The air cylinder of a press must stand 45 mm above the head plate, to leave room for its rod end. This part goes between them and keeps the cylinder in line with the ram's guides.

Interfaces, in mm from the ram's axis:
- Cylinder to ISO 15552, bore 100: square face 110 wide, pilot 55 in diameter and 32 long, four M10 threads on an 89 square.
- Head plate: 15 thick, bored 66 true to the guides. M10 screws come up through it, on the same square, into the cylinder.
- Stop collars move up and down beside the part, beyond x ±60.

The cylinder pushes up with 4.7 kN at each stroke, some 250 times an hour. The axes should agree within 0.1. Build rate: 200 a year.

Long screws run from the head plate right through to the cylinder, so this part is only clamped, and each screw takes 4.7 / 4 = 1.2 kN. Aluminium 6061 is strong enough for that and quick to mill from a block.

The body is 114 mm square and 45 mm high. That supports the whole cylinder face and leaves 3 mm to the stop collars. The corners are rounded to 10 mm.

Alignment comes from two round fits. A spigot of 65.96 mm, 5 mm long, sits in the plate's 66 mm bore, and a bore right through takes the cylinder's pilot. ISO 15552 makes the pilot to d11, which is 54.71 to 54.90 mm, so it would have 0.20 to 0.39 mm of clearance in a plain 55.1 mm bore. With the spigot's 0.04 mm that adds up to 0.43 mm at worst, and the axes could differ by 0.215 mm, which misses the 0.1 mm by 0.115 mm. Even a 54.95 mm bore, which just takes the largest pilot, would let them differ by 0.14 mm with the smallest. So each riser is bored 0.05 mm over the measured pilot of the cylinder that it will carry, and the two are marked as a pair. The clearances then add up to 0.09 mm, and the axes can differ by 0.045 mm. The model shows the bore for the largest pilot, 54.95 mm; the measured size is entered as `CYL_SPIGOT`. A replacement cylinder is measured too: if its pilot doesn't enter the bore, or is more than 0.16 mm under it, it gets a new riser. The bore and the four 11 mm screw holes are cut in one set-up, then the block is turned over and the spigot is milled true to the bore.

The model, in FreeCAD:

```python
"""Cylinder riser."""

import FreeCAD as App
import Part
from FreeCAD import Vector


def grid(us, vs):
    return [(u, v) for u in us for v in vs]


def both(u):
    return (-u, u)


CLEAR = {3: 3.4, 4: 4.5, 5: 5.5, 6: 6.6, 8: 9, 10: 11, 12: 13.5}
CYL_CAP = 110
CYL_SQUARE = 89
CYL_SPIGOT = 54.9  # enter the pilot as measured on this riser's own cylinder: 54.71 to 54.90
CYL_HOLES = grid(both(CYL_SQUARE / 2), both(CYL_SQUARE / 2))
RISER_H, RISER_BORE, RISER_SPIGOT = 45, CYL_SPIGOT + 0.05, (66, 5)


def pad(size, start, end, r):
    x, y = size
    box = Part.makeBox(x, y, end - start, Vector(-x / 2, -y / 2, start))
    corners = [e for e in box.Edges if e.BoundBox.ZLength > (end - start) / 2]
    return box.makeFillet(r, corners)


def boss(d, start, end, at=(0, 0)):
    return Part.makeCylinder(d / 2, end - start, Vector(at[0], at[1], start))


riser = pad((CYL_CAP + 4, CYL_CAP + 4), 0, RISER_H, r=10)
spigot = boss(RISER_SPIGOT[0] - 0.04, -RISER_SPIGOT[1], 0)  # centres the cylinder between the guides
riser = riser.fuse(spigot).removeSplitter()
riser = riser.cut(boss(RISER_BORE, -RISER_SPIGOT[1], RISER_H))  # ISO 15552 mounting, bore 100
riser = riser.cut([boss(CLEAR[10], 0, RISER_H, at) for at in CYL_HOLES])

result = riser
Part.show(result)
```
